To change tail rotor pitch on a model helicopter, a sleeve slides 5 mm each way along a turning steel shaft of 4.96 mm. It carries a standing ring on two 7 x 11 x 3 mm ball bearings, 7 mm over their outer faces, and beside them a yoke 8 mm long with a 6.5 mm bore, to be bonded on. From the ring's middle, a shaft bearing's face lies 13.8 mm to one side and the rotor hub 19.5 mm to the other, beyond the yoke. A servo pushes on the ring 17.5 mm off the axis with 35 N, 70 N at stall; 300 a year.

The push is off-centre, so the danger is cocking. A long guide cures it, and I use all the room that the travel leaves: 21.5 mm, from -8 to +13.5 mm. That keeps 0.8 mm to the bearing and 1 mm to the hub at the ends of travel. With friction of 0.15, cocking then takes 2 x 0.15 x 17.5 / 21.5, about a quarter of the push, and the sleeve can't jam.

Brass slides well on steel, and turning gives every diameter on one axis. The bore is reamed to 5 mm. A shoulder of 8.2 mm stops the bearings by their inner rings only. Then come 7 mm of bearing seat and a nose of 6.45 mm, which leaves the yoke 0.05 mm for retaining compound and holds it against the bearings. The nose's wall is the thinnest, at 0.7 mm.

The part in OpenSCAD (millimetres):

```openscad
// Slider sleeve. From the middle of the slider's ring; it is as long as its travel allows, so that it doesn't cock.

$fn = 96;

BOND = 0.05;                     // play of seats that are bonded with retaining compound
SLIDER_BEARING = [7, 11, 3];     // MR117
SHAFT_D = 5;
RING_W = 7;
SLIDER_FROM = -8;
SLIDER_TO = 13.5;

YOKE_BORE = 6.5;

r = SLIDER_BEARING[0] / 2;
nose = (YOKE_BORE - BOND) / 2;
bore = SHAFT_D / 2;
lead = 0.2;

module sleeve() {
    rotate_extrude()
        polygon([
            [bore, SLIDER_FROM],
            [4.1, SLIDER_FROM],
            [4.1, -RING_W / 2],
            [r, -RING_W / 2],
            [r, RING_W / 2],
            [nose, RING_W / 2],
            [nose, SLIDER_TO - lead],
            [nose - lead, SLIDER_TO],
            [bore + lead, SLIDER_TO],
            [bore, SLIDER_TO - lead]
        ]);
}

sleeve();
```
